When one pump of a pool robot runs, its jet (77 L/min at about 3 m/s) must push a flap out of the way, and when it stops the flap must fall shut by itself under water, so that the other pump can't draw through the idle outlet. The flap hangs on a fixed 2 mm pin between lugs 40.6 mm apart; measured down from the pin along a seat that leans out by 20°, the outlet is 28 mm wide and runs from 10 to 27 mm, its flat land ends at 31.5 mm, and the seat's plane lies 2 mm behind the pin. Above the seat, a recess for the hinge reaches 4 mm behind the pin's axis. It should open by 80° and then stop against a level edge behind the pin, 2.7 mm below its axis, in chlorinated water with sand; 100,000 a year.

Without a spring, the flap's own weight under water has to shut it. Acetal weighs 1.41 g/cm³, so this flap of about 5 cm³ still weighs 2 g there, and the leaning seat turns that weight into a closing force. Polypropylene would float open.

It is 40 mm wide at the pin, 35 mm at the bottom and 38 mm long, so it overlaps the outlet on all sides. The plate is 4 mm thick, with its back 2 mm behind the pin, where the seat is. A shallow pocket in the face leaves 2.3 mm there and saves about 1.2 cm³ of acetal, but it costs 0.5 g of the weight under water that shuts the flap: 2 g are left of 2.5 g. The rim round it stays 4 mm thick and shrinks more than the pocket's floor, so the first mouldings must be checked for a flat back.

The bore is 2.7 mm at both ends and narrows to 2.3 mm in the middle. Two core pins form it, and sand can fall out of it. A small heel beside the barrel meets the level edge at 80°, which ends the swing with the flap clear above the jet. The mould parts through the pin's axis.

The model, in CadQuery:

```python
"""Outlet flap."""

import math
import cadquery as cq

FLAP_W, FLAP_LOW_W, FLAP_L, FLAP_T, BARREL_R = 40, 35, 38, 4, 2.6
HEEL_AT, HEEL_R, HEEL_TURN = 3, 0.7, 58  # the heel that ends the flap's swing
FLAP_BORE = 2.7


def pivot_bore(long, d):
    """A bore along x that two core pins form; it has its diameter at both mouths."""
    waist = d / 2 - long / 2 * math.tan(math.radians(0.55))
    return (
        cq.Workplane("XY")
        .polyline([(-long / 2, 0), (-long / 2, d / 2), (0, waist), (long / 2, d / 2), (long / 2, 0)])
        .close()
        .revolve(360, (0, 0, 0), (1, 0, 0))
    )


def outline(inset):
    top = -7.5 if inset else 0
    x, low_x, low = FLAP_W / 2 - inset, FLAP_LOW_W / 2 - inset, inset - FLAP_L
    # each side runs straight down to -13, then bends inward on a tangent arc
    dx, dz = x - low_x, -13 - low
    r, half = (dx**2 + dz**2) / (2 * dx), math.atan2(dx, dz)
    mid_x, mid_z = x - r * (1 - math.cos(half)), -13 - r * math.sin(half)
    face = (
        cq.Sketch()
        .segment((-x, top), (x, top))
        .segment((x, -13))
        .arc((mid_x, mid_z), (low_x, low))
        .segment((-low_x, low))
        .arc((-mid_x, mid_z), (-x, -13))
        .close()
        .assemble()
        .vertices("<Y")
        .fillet(8 - inset * 0.7)
        .reset()
    )
    if inset:
        face = face.vertices(">Y").fillet(2).reset()
    return face


heel = (
    HEEL_AT * math.cos(math.radians(HEEL_TURN)),
    HEEL_AT * math.sin(math.radians(HEEL_TURN)),
)
hinge = (
    cq.Workplane("YZ", origin=(-FLAP_W / 2, 0, 0))
    .circle(BARREL_R)
    .extrude(FLAP_W)
    .polyline([
        (0, 0),
        (BARREL_R, 0),
        (heel[0] + HEEL_R, heel[1]),
        (heel[0], heel[1] + HEEL_R),
        (0, heel[1] + HEEL_R + 0.05),
        (-1.2, 2.3),
    ])
    .close()
    .extrude(FLAP_W)
    .moveTo(*heel)
    .circle(HEEL_R)
    .extrude(FLAP_W)
)

pocket = (
    cq.Workplane(cq.Plane(origin=(0, -FLAP_T / 2, 0), xDir=(-1, 0, 0), normal=(0, 1, 0)))
    .placeSketch(outline(4.5))
    .extrude(1.7, taper=25)
)

result = (
    cq.Workplane("XZ", origin=(0, FLAP_T / 2, 0))
    .placeSketch(outline(0))
    .extrude(FLAP_T)
    .faces("<Y")
    .edges()
    .chamfer(0.8)
    .union(hinge)
    .cut(pocket)
    .cut(pivot_bore(FLAP_W, FLAP_BORE))
)
```
